In a robot's joint drive, a greased strain wave reducer sits directly in front of a dry motor and brake. We need the partition between them, which holds a bought lip seal 25 x 32 x 4 on the Ø25 shaft. All depths count backward from the rear face of the reducer's fixed ring. That ring is Ø85, with twelve M3 screws on Ø75 that clamp it, through the partition, to a flat seat in an Ø85 recess of the motor housing; the joint's peak of 110 N m crosses this clamped stack. In front, a Ø62 wave generator spins flush with the ring's face, and so does the rim of the reducer's toothed cup round it, Ø63.2, which turns slowly. Behind, the motor winding begins at 2 mm outside Ø52, and the rotor at 5 mm. 180 are needed a year.

There are only 2 mm before the winding, so this is a thin disc with a short hub. I turn it from 6061, with the seal seat cut in the same clamping as the rim and the rear face.

The rim is 1.7 mm thick, which leaves 0.3 mm to the winding. It fits the Ø85 recess with 0.04 mm of play, so the housing centres the seal on the shaft. Inside Ø65.5 the front is relieved by 0.5 mm to clear the spinning wave generator and the toothed cup.

The seal needs 4 mm of length, so a Ø40 hub grows backward inside the winding and ends 0.5 mm before the rotor.

Twelve Ø3.4 holes let the ring's own screws hold the disc. At peak torque each screw place must pass 110 / (12 × 0.0375) = 244 N by friction. The screws must be of grade 12.9: tightened to 2 N m, each clamps with about 2 / (0.2 × 0.003) = 3300 N, and holds 330 N even where sealant or grease lowers the friction to 0.1. Grade 8.8, at 1.2 N m, would hold only 200 N. The disc is laid on flange sealant to keep the grease in.

The model, in OpenSCAD:

```openscad
// Large seal carrier. The joint's output face lies on z = 0 and looks up, so the rear face of the reducer's fixed ring is at z = -37.5.

$fn = 192;
eps = 0.01;

SLIP = 0.04;  // a pilot or a bonded seat is this much under its bore
BREAK = 0.4;  // lead-in chamfer on turned edges
SPLINE_CLEAR = 3.4;  // clearance hole for the M3 spline bolts
CARRIER_T = 1.7;  // the seal carrier lies under the circular spline,
CARRIER_RELIEF = 0.5;  // and is relieved behind the wave generator

// short-cup component set, size 25
teeth_d = 63.5;
spline_d = 85;
spline_pcd = 75;
spline_bolts = 12;
spline_at = 30.5;
spline_w = 7;
input_seal = [25, 32, 4];  // shaft, seat, width

spline_end = spline_at + spline_w;
pocket_at = spline_end + CARRIER_T;

// The half section (radius, z), with each outside corner chamfered.
module seal_carrier_section() {
    seat = input_seal[1] / 2;
    boss = seat + 4;
    room = teeth_d / 2 + 1;
    rim = (spline_d - SLIP) / 2;
    face = spline_end + CARRIER_RELIEF;
    end = face + input_seal[2];
    c = BREAK;
    step_c = 0.3 * CARRIER_RELIEF;  // smaller chamfer on the shallow relief step

    polygon([
        [seat, -face - c], [seat + c, -face],
        [room, -face],
        [room, -spline_end - step_c], [room + step_c, -spline_end],
        [rim - c, -spline_end], [rim, -spline_end - c],
        [rim, -pocket_at + c], [rim - c, -pocket_at],
        [boss, -pocket_at],
        [boss, -end + c], [boss - c, -end],
        [seat + c, -end], [seat, -end + c]
    ]);
}

// Holes along z between two depths.
module drill(pcd, count, diameter, top, bottom) {
    for (k = [0 : count - 1])
        rotate([0, 0, (k + 0.5) * 360 / count])
            translate([pcd / 2, 0, -bottom - eps])
                cylinder(d = diameter, h = bottom - top + 2 * eps);
}

difference() {
    rotate_extrude() seal_carrier_section();
    drill(spline_pcd, spline_bolts, SPLINE_CLEAR, spline_end, pocket_at);
}
```
